On a telescopic powder lance, a carbon tube of 20 mm outside diameter slides in a bore of 22 mm: carbon for most of its way, anodised aluminium at the front end. Your part sits on the sliding tube and is its front bearing. A second bearing on the same tube lies about 100 mm behind it.

The part is also the stop. Fully drawn out, its front face meets a fixed ring with a 20.05 mm bore and an outside of 24.9 mm. If the lance's lock slips, gas drives it there with 456 N. When drawn out, the lance's weight presses the part sideways with about 50 N.

It slides by hand, 1.36 m each way, without grease because powder would stick to it. Up to 30 mm of length is free. We fit one per aircraft, 150 a year.

Between the tube and its bore there is 1 mm all round, so the guide is a thin sleeve: 20.05 mm inside, 21.8 mm outside, 20 mm long. The 0.2 mm of play lets it slide past fine powder, and still keeps the tube in line.

Phosphor bronze runs dry against both carbon and anodised aluminium, and stays strong at a wall of under 0.9 mm. The side load is only 50 / (19.4 × 21.8) = 0.12 MPa on the length between the chamfers.

As a stop, its end face has 37 mm² inside the chamfer, so 456 N presses with 12 MPa, which is still little for bronze. The same force shears the bond to the tube over 1,260 mm², 0.36 MPa, which an adhesive holds without a pin or a groove in the carbon.

It is turned and bored in one chucking, which keeps both diameters concentric, and parted off.

Both outer edges have a chamfer of 0.3 mm. The front one has to cross the joint from carbon to aluminium, where the two bores can stand 0.05 mm or more out of line, and a square edge can catch there. The rear one crosses the same joint when the tube is put in from the front.

CAD program (FreeCAD, mm):

```python
"""Middle guide."""

import FreeCAD as App
import Part
from FreeCAD import Vector

LANCE_DS = (24, 20, 16)
LANCE_WALL = 1
GUIDE_L = 20
GUIDE_PLAY = 0.2
GUIDE_BEVEL = 0.3  # carries the edges over the joint between the carbon bore and the aluminium one
LANCE_BORES = [d - 2 * LANCE_WALL for d in LANCE_DS]
Z = Vector(0, 0, 1)


def make_ring(outside, bore, length, bevel=0):
    """Plain washers, bearing rings, standoffs and sleeves."""
    ring = Part.makeCylinder(outside / 2, length, Vector(0, 0, 0), Z)
    if bevel:
        ring = ring.makeChamfer(bevel, [e for e in ring.Edges if isinstance(e.Curve, Part.Circle)])
    return ring.cut(Part.makeCylinder(bore / 2, length, Vector(0, 0, 0), Z))


k = 1

result = make_ring(LANCE_BORES[k - 1] - GUIDE_PLAY, LANCE_DS[k] + 0.05, GUIDE_L, GUIDE_BEVEL)
Part.show(result)
```
